Background: in a hosed-down actuator this part carries the force from the drive nut out to the front fork.

- Load along the axis: 1,000 N push and pull, 3 kN in a jam.
- It slides through a bush whose bore is 20.25 mm at its narrowest, and a soft wiper lip of 19.2 mm.
- Rear end: the plastic nut's M17x1 spigot, 15 mm long, with a round relief 15.6 mm across and 2 mm wide at its shoulder. This joint must never unscrew.
- Front end: the fork's M17x1 spigot, 12 mm long.
- The two shoulders are 90.5 mm apart.
- Inside, a guide ring 15.6 mm across must slide freely.
- Quantity: 20,000 a year.

The outside is wetted and wiped at every stroke, so I choose stainless 304, polished. Drawn tube of 20 x 16 mm needs no boring: the outside suits the bush with 0.25 mm of play, and the bore clears the guide ring by 0.4 mm.

Both ends are faced and tapped M17x1, 17 mm deep, which leaves at least 2 mm beyond either spigot. Beside the thread the wall is still 1.5 mm. Its section is π/4 × (20² − 17²) = 87 mm², so a 3 kN jam gives 34 MPa.

Thread locker holds poorly on plastic, so the rear end is crimped instead. Once the rod is on the nut, its last 2 mm are pressed into the round relief, and the outside there tapers down to 18.8 mm.

CAD program (CadQuery, mm):

```python
"""Push rod."""

import cadquery as cq

OVERRUN = 2
BOSS_Z = 16
NUT_Z = BOSS_Z + OVERRUN
NUT_HUB_L = 7
NUT_BODY_L = 8
ROD_D, ROD_Z, FORK_Z = 20, NUT_Z + NUT_HUB_L + NUT_BODY_L, 123.5
ROD_L, ROD_CHAMFER = FORK_Z - ROD_Z, 0.3
ROD_BORE = 16
ROD_THREAD = 17
ROD_TAP = 17
NECK_D, NECK_L, CRIMP_D = 15.6, 2, 18.8  # thread relief; the nut's is round, and the rod's end is crimped into it


def rod_blank():
    """The tube above the neck, tapped at both ends."""
    tap = cq.Workplane("XY").circle(ROD_THREAD / 2).extrude(ROD_TAP)
    return (
        cq.Workplane("XY", origin=(0, 0, NECK_L))
        .circle(ROD_D / 2)
        .extrude(ROD_L - NECK_L)
        .faces(">Z")
        .edges()
        .chamfer(ROD_CHAMFER)
        .faces(">Z")
        .workplane(origin=(0, 0, ROD_L))
        .cboreHole(ROD_BORE, ROD_THREAD, ROD_TAP)
        .cut(tap)
    )


def neck_bead():
    """Fills the nut's round thread relief, from the shoulder at z = 0."""
    crest = NECK_D / 2 + NECK_L / 2
    return (
        cq.Workplane("XZ")
        .moveTo(crest, NECK_L)
        .threePointArc((NECK_D / 2, NECK_L / 2), (crest, 0))
        .lineTo(CRIMP_D / 2, 0)
        .lineTo(ROD_D / 2, NECK_L)
        .close()
        .revolve(360, (0, 0, 0), (0, 1, 0))
    )


result = rod_blank().union(neck_bead())
```
